Please design the plate that closes the top of a six-armed drone's hub. Measure from the hub's centre, with x along the first arm.

- Under it, on each of six arms 60° apart, lies a fork 44 mm wide, from 114 to 152 mm out. It has M3 threads at 117.5 and 148.5 mm, 18.5 mm either side of the arm's line. An M6 lock screw passes down at 140 mm.
- Midway between arms, M3 screws pass at 128 mm.
- A 10 mm mast passes at 163 mm, 30° clockwise of the first arm. A knock can press it sideways with 130 N.
- On top sit an autopilot (45 x 84 mm, centred), a radio, and a compass stand held by two 2.9 mm tapping screws from below, at x = -72, y = ±11 mm.
- Leads must come up between the arms.

A hand leaning on an arm puts about 280 N in the plate's plane at one fork. It flies outdoors. We need 20 a year.

The forks load this plate mostly in its own plane, so a flat sheet does the work. Phenolic laminate insulates under the electronics and is routed to shape without tooling. At 2 mm thick, 280 N shared by four M3 screws gives 280 / (4 x 3 x 2) = 12 MPa of bearing pressure.

The outline is a 272 mm disc with an ear 46 mm wide at each fork, reaching 153 mm out. That leaves 2.8 mm of laminate outside the outer screw holes. A tongue 20 mm wide carries the mast's 10.3 mm hole. The mast's 130 N acts 27 mm outside the disc and bends the tongue to about 26 MPa.

Six windows between the arms, from 66 to 98 mm out, let the leads through. Their corners have a 6 mm radius. Inside corners of the outline have 2 mm, which a 3 mm cutter can follow. Screw holes are 3.4 mm for M3, and 6.6 mm for the locks.

CAD program (build123d, mm):

```python
"""Upper plate."""

from math import cos, hypot, radians, sin
from build123d import *

CLEAR = {2.2: 2.4, 2.9: 3.2, 3: 3.4, 4: 4.5, 5: 5.5, 6: 6.6, 8: 8.4}
PLAY = 0.3  # on the diameter of the mast's hole; a side in the lower plate's notches
ROTORS = 6
SECTOR = 360 / ROTORS
HUB_R, PLATE_T = 136, 2
EAR_HALF, EAR_R = 23, 153
ROUTED_R = 2  # inside corners of routed plates
WINDOW = [(66, -8), (98, -19), (98, 19), (66, 8)]  # between two arms
WINDOW_R = 6
POST_R = 128
MAST_R = 163
MAST_D = 10
GNSS_X = -72
STAND_SCREW = 11
FOLD_R = 130
FORK_X = (-16, 22)
FORK_SCREWS = [(x, y) for x in (-12.5, 18.5) for y in (-18.5, 18.5)]
SLEEVE_HALF = 15
LOCK_X = 10
LOCK_THREAD = 6
STOP_HALF = 9.5
STOP_PLAY = 0.1
NOTCH_X = FOLD_R - 6  # in the lower plate only: room for the folded arm
CUT = Mode.SUBTRACT


def polar(r, angle):
    return r * cos(radians(angle)), r * sin(radians(angle))


def ring_of(r, count, start=0):
    return [polar(r, start + 360 * k / count) for k in range(count)]


def both(half):
    return -half, half


def on_each_arm(points):
    return [tuple(Vector(*p).rotate(Axis.Z, SECTOR * k))[:2] for k in range(ROTORS) for p in points]


FORK_HOLES = on_each_arm([(FOLD_R + x, y) for x, y in FORK_SCREWS])
POSTS = ring_of(POST_R, ROTORS, SECTOR / 2)
MAST_AT = polar(MAST_R, -SECTOR / 2)
STAND_HOLES = [(GNSS_X, y) for y in both(STAND_SCREW)]


def hub_outline(notched):
    """A disc with an ear over each fork and a tongue for the mast. The hub's lower plate shares this outline, and only there is it notched, for the folding arms."""
    with BuildSketch() as outline:
        Circle(HUB_R)
        with PolarLocations(0, ROTORS):
            Rectangle(EAR_R, 2 * EAR_HALF, align=(Align.MIN, Align.CENTER))
        if notched:
            for start, half in ((NOTCH_X, SLEEVE_HALF + PLAY), (FOLD_R + FORK_X[0] - STOP_PLAY, STOP_HALF + STOP_PLAY)):
                with PolarLocations(start, ROTORS):
                    Rectangle(EAR_R, 2 * half, align=(Align.MIN, Align.CENTER), mode=CUT)
        with PolarLocations(HUB_R, 1, -SECTOR / 2):
            SlotCenterToCenter(2 * (MAST_R - HUB_R), 2 * MAST_D)
        fillet([v for v in outline.vertices() if hypot(v.X, v.Y) < EAR_R + 5], ROUTED_R)
    return outline.sketch


def hub_window():
    with BuildSketch() as window:
        Polygon(*WINDOW, align=None)
        fillet(window.vertices(), WINDOW_R)
    return window.sketch


thickness = PLATE_T
notched = False
holes = {CLEAR[3]: FORK_HOLES + POSTS + STAND_HOLES, CLEAR[LOCK_THREAD]: ring_of(FOLD_R + LOCK_X, ROTORS), MAST_D + PLAY: [MAST_AT]}

with BuildPart() as plate:
    with BuildSketch():
        add(hub_outline(notched))
        with PolarLocations(0, ROTORS, SECTOR / 2):
            add(hub_window(), mode=CUT)
    extrude(amount=thickness)
    for d, places in holes.items():
        with Locations(*places):
            Hole(d / 2)

result = plate.part
```
